A servo motor's holding brake squeezes a disc between two flat ground steel rings, and the disc must keep the shaft from turning. Springs press with 1810 N. The brake must hold 43 N m; take friction as 0.3, and design the disc's drive for 58 N m.

The disc slides on a steel hub 44 mm square, its corners turned to 56 mm across. The space between the rings is 5 mm with the brake on and 5.2 mm when released, and the disc must then run free at up to 3000 rpm. Three 10 mm spacers stand round it on a 128 mm circle. The rings reach in to 68 and 80 mm across. The brake only holds and rarely stops a moving load. Dry, up to 120 °C. 4,000 a year.

To get the most torque from 1810 N, the friction faces go as far out as the spacers allow. The disc is 116 mm across, 1 mm clear of them, and rubs only from 96 mm outwards. Its mean radius of 53 mm gives 2 x 0.3 x 1810 x 0.053 = 58 N m. Inside 96 mm both faces are relieved by 0.5 mm, so contact can't creep inwards.

The whole disc is phenolic friction compound, pressed hot in a shut mould, with no separate lining to bond. The square hole has 0.3 mm of play and a lead-in for the hub. At 58 N m its flats see about 40 MPa near the corners once they have bedded in, acceptable for a brake that only holds.

Thickness sets the brake's air gap, so both faces are skimmed to 5 mm. Rim and hole have 1° of draft.

The part in CadQuery (millimetres):

```python
"""Friction disc."""

from math import radians, tan
import cadquery as cq

LEAD_IN = 0.5
DRAFT = 1.0
DISC_D, DISC_T, LINING_ID, DISC_RELIEF = 116.0, 5.0, 96.0, 0.5
HUB_SQUARE = 44.0
HUB_D = 56.0
HUB_PLAY = 0.3


def lean(height, angle=DRAFT):
    return height * tan(radians(angle))


def turned(points):
    """Revolves an outline of (radius, z) points about the piece's axis."""
    return cq.Workplane("XZ").polyline(points).close().revolve(360, (0, 0, 0), (0, 1, 0))


def hub_square(play, growth=0.0):
    side = HUB_SQUARE + play + 2 * growth
    return cq.Sketch().rect(side, side).circle(HUB_D / 2 + play + growth, mode="i")


inner, outer = LINING_ID / 2, DISC_D / 2
disc = turned([(0, DISC_RELIEF), (inner - 1, DISC_RELIEF), (inner, 0), (outer, 0), (outer - lean(DISC_T), DISC_T), (inner, DISC_T),
               (inner - 1, DISC_T - DISC_RELIEF), (0, DISC_T - DISC_RELIEF)])
hub_hole = (
    cq.Workplane("XY")
    .placeSketch(
        hub_square(HUB_PLAY),
        hub_square(HUB_PLAY, lean(DISC_T)).moved(cq.Location(cq.Vector(0, 0, DISC_T))),
    )
    .loft()
)
disc = disc.cut(hub_hole)

# lead-in around the hub hole, on the lower relieved face
disc = (
    disc.edges(
        cq.selectors.BoxSelector(
            (-HUB_D, -HUB_D, DISC_RELIEF - 0.1), (HUB_D, HUB_D, DISC_RELIEF + 0.1), boundingbox=True
        )
    )
    .filter(lambda e: e.BoundingBox().xmax < HUB_D / 2 + 1)
    .chamfer(LEAD_IN)
)

result = disc
```
